Central body of a turbomolecular pump. It gathers gas under the rotor and carries everything above. Datum: underside z = 0, pump axis, outlet at 0°.
- Below: motor housing, boss 85.9 dia x 20 high, O-ring 86 x 3; five M6 at radius 106 (14, 72, 144, 216, 288°).
- Bearing column: foot 112 dia at z 26, pilot 85.94; six M5 at radius 50, from 30°.
- Stator stack: seat at z 121, radius 103.5 to 114.8; a lip outside it hangs 1.4 lower.
- Barrel: bore 236, end at z 108, O-ring 231 x 3; twelve M6 at radius 123.5, from 15°, driven from below, 30 kN together.
- Rotor tips: radius 102, down to z 114.
- Outlet: flat at x 88, z 48; pilot 41.8, O-ring 42 x 3; four M4 at radius 30.
- Water, 6 bar: G1/4 at 30°, radius 127; G3/8 facing +y at (66, 98); both z 13.
- Cover screws: M3, radius 129, z 6, ±7° and ±173°.
- Vacuum inside; 400 a year.

The brief stacks round interfaces on one axis, so I turn the base from 6061-T6, which is light and conducts heat to the water. Ports are milled and drilled afterwards.

The barrel's screws come from below, so the body narrows to 190 mm between two flanges. This leaves 67 mm of height to drive them through a 14 mm flange. Inside, a 150 mm bore round the column forms the gas channel, with 20 mm of wall, and a cone opens it to 207 mm under the rotor.

The 26 mm floor holds the water. The 15.1 mm bore from the G3/8 port meets a 10 mm bore from the G1/4 port and keeps about 5.5 mm of metal above and below. Only these bores are hard-anodised; vacuum faces stay bare.

O-ring seats leave 2.3 mm for 3 mm cord, a squeeze of 23 %. The M6 thread at 14° rather than 0° stays clear of the outlet's milled flat.

The model, in FreeCAD:

```python
"""Base. Heights count from the floor under the pump: the underside, z = 0 in the brief, is at z = 91 here."""

import FreeCAD as App
import Part
from FreeCAD import Vector
from math import cos, radians, sin

PITCH = {3: 0.5, 4: 0.7, 5: 0.8, 6: 1, 8: 1.25}
CLEAR = {3: 3.4, 4: 4.5, 5: 5.5, 6: 6.6, 8: 9}
G14, G38, PIPE_PITCH = 13.16, 16.66, 1.337  # G1/4 and G3/8, ISO 228
CORE = {3: 2.5, 4: 3.3, 5: 4.2, 6: 5, 8: 6.8, G14: 11.8, G38: 15.081}
WIDE_SLIP = 0.1
BREAK = 0.3
GLAND_W = 4
GLAND_H = 2.3
BORE_R = 118
THROAT_R = 103.5
JOINT_Z, BODY_R, JOINT_SCREW_R = 198, 129, 123.5
ROTOR_TOP = 324
GAP = 1.2
TOP_ROW_H = 18
UPPER_VANES_H, MIDDLE_VANES_H = 10, 6
SHEET_T = 0.61
SPACER_H, LIP_R, LIP_H = 11.4, 115, 2
RIMS = [UPPER_VANES_H] + [MIDDLE_VANES_H] * 2 + [SHEET_T] * 4
STACK_Z = ROTOR_TOP - TOP_ROW_H - GAP - sum(RIMS) - (len(RIMS) - 1) * SPACER_H
BASE_Z = 91
JACKET_SCREW_ANGLES = (-173, -7, 7, 173)
JACKET_SCREW_Z = 97
FLOOR_Z, CHANNEL_R, WAIST_R, WAIST_TOP, PILOT_R = 117, 75, 95, 184, 43
OUTLET_Z = 139
OUTLET_R = 21
OUTLET_SEAT = 88
RETURN_Z = 104


def outward(angle):
    """The rotation of a face that looks outward at this angle, with its y upward."""
    c, s = cos(radians(angle)), sin(radians(angle))
    return App.Rotation(Vector(-s, c, 0), Vector(0, 0, 1), Vector(c, s, 0), "ZXY")


def radial(angle, r, z):
    """A face on the pump's side, looking outward, with its y upward."""
    return App.Placement(Vector(r * cos(radians(angle)), r * sin(radians(angle)), z), outward(angle))


def above(z):
    return App.Placement(Vector(0, 0, z), App.Rotation())


def below(z):
    return App.Placement(Vector(0, 0, z), App.Rotation(Vector(1, 0, 0), 180))


def circle_of(r, n, start=0):
    return [(r * cos(radians(start + 360 * k / n)), r * sin(radians(start + 360 * k / n))) for k in range(n)]


OUTLET_FACE = radial(0, OUTLET_SEAT, OUTLET_Z)
ELBOW_FACE = radial(30, BODY_R - 2, RETURN_Z)
WATER_OUT = App.Placement(Vector(66, 98, RETURN_Z), outward(90))
# Holes: face, points, d, depth, kind
CENTRE = [(0, 0)]
JOINT_HOLES = (above(JOINT_Z), circle_of(JOINT_SCREW_R, 12, 15), CLEAR[6], JOINT_Z - WAIST_TOP, "plain")
MOTOR_TAPS = (below(BASE_Z), circle_of(106, 1, -14) + circle_of(106, 5)[1:], 6, 12, "tapped")  # the first stands clear of the outlet
COLUMN_TAPS = (above(FLOOR_Z), circle_of(50, 6, 30), 5, 12, "tapped")
OUTLET_TAPS = (OUTLET_FACE, circle_of(30, 4, 45), 4, 8, "tapped")
JACKET_TAPS = [(radial(a, BODY_R, JACKET_SCREW_Z), CENTRE, 3, 6, "tapped") for a in JACKET_SCREW_ANGLES]


def port(face, d, rise, *bores):
    """A spot face of diameter d, cut down by rise, and the bores (d, depth, kind) in its middle."""
    return [(face * above(rise), CENTRE, d, rise, "milled")] + [(face, CENTRE, *bore) for bore in bores]


OUTLET_PORT = port(OUTLET_FACE, 74, 42, (2 * (OUTLET_R + GLAND_W), GLAND_H, "milled"), (2 * OUTLET_R, 18, "milled"))
ELBOW_PORT = port(ELBOW_FACE, 22, 3, (G14, 10, "tapped"), (10, 51, "pointed"))
WATER_OUT_PORT = port(WATER_OUT, 40, 24, (G38, 11, "tapped"), (CORE[G38], 64, "pointed"))
SEAL_Z = JOINT_Z + 7
BASE_PROFILE = (
    [(BODY_R, BASE_Z), (BODY_R, FLOOR_Z), (WAIST_R, FLOOR_Z), (WAIST_R, WAIST_TOP), (BODY_R, WAIST_TOP), (BODY_R, JOINT_Z),
     (BORE_R - WIDE_SLIP, JOINT_Z), (BORE_R - WIDE_SLIP, SEAL_Z - GLAND_W / 2), (BORE_R - GLAND_H, SEAL_Z - GLAND_W / 2),
     (BORE_R - GLAND_H, SEAL_Z + GLAND_W / 2), (BORE_R - WIDE_SLIP, SEAL_Z + GLAND_W / 2), (BORE_R - WIDE_SLIP, STACK_Z - LIP_H),
     (LIP_R - 0.1, STACK_Z - LIP_H), (LIP_R - 0.1, STACK_Z)],
    [(PILOT_R + GLAND_W, BASE_Z), (PILOT_R + GLAND_W, BASE_Z + GLAND_H), (PILOT_R, BASE_Z + GLAND_H), (PILOT_R, FLOOR_Z),
     (CHANNEL_R, FLOOR_Z), (CHANNEL_R, WAIST_TOP + 1), (THROAT_R, JOINT_Z + 2), (THROAT_R, STACK_Z)])


def drill(piece, *patterns):
    for face, points, d, depth, kind in patterns:
        for x, y in points:
            tools = [Part.makeCylinder(d / 2, depth, Vector(x, y, -depth))]
            if kind == "pointed":
                tools.append(Part.makeCone(0, d / 2, 0.3 * d, Vector(x, y, -depth - 0.3 * d)))
            if kind == "tapped":
                core_depth = depth + 3 * PITCH.get(d, PIPE_PITCH)
                tools.append(Part.makeCylinder(CORE[d] / 2, core_depth, Vector(x, y, -core_depth)))
            for tool in tools:
                piece = piece.cut(tool.transformed(face.toMatrix()))
    return piece


def eased(outside, inside):
    """The profile with its square outside corners broken."""
    loop, corners = [Vector(r, 0, z) for r, z in outside + inside[::-1]], []
    for before, here, after in zip(loop[-1:] + loop, loop, loop[1:] + loop):
        a, b = here - before, after - here
        long_enough = min(a.Length, b.Length) > 3 * BREAK
        a.normalize()
        b.normalize()
        square = long_enough and a.cross(b).y < -0.99
        corners += [here - a * BREAK, here + b * BREAK] if square else [here]
    return corners


def turned(profile, *holes):
    points = eased(*profile)
    section = Part.Face(Part.makePolygon(points + points[:1]))
    piece = section.revolve(Vector(0, 0, 0), Vector(0, 0, 1), 360)
    return drill(piece, *holes).removeSplitter()


result = turned(BASE_PROFILE, JOINT_HOLES, COLUMN_TAPS, MOTOR_TAPS, *OUTLET_PORT, OUTLET_TAPS, *ELBOW_PORT, *WATER_OUT_PORT, *JACKET_TAPS)
Part.show(result)
```
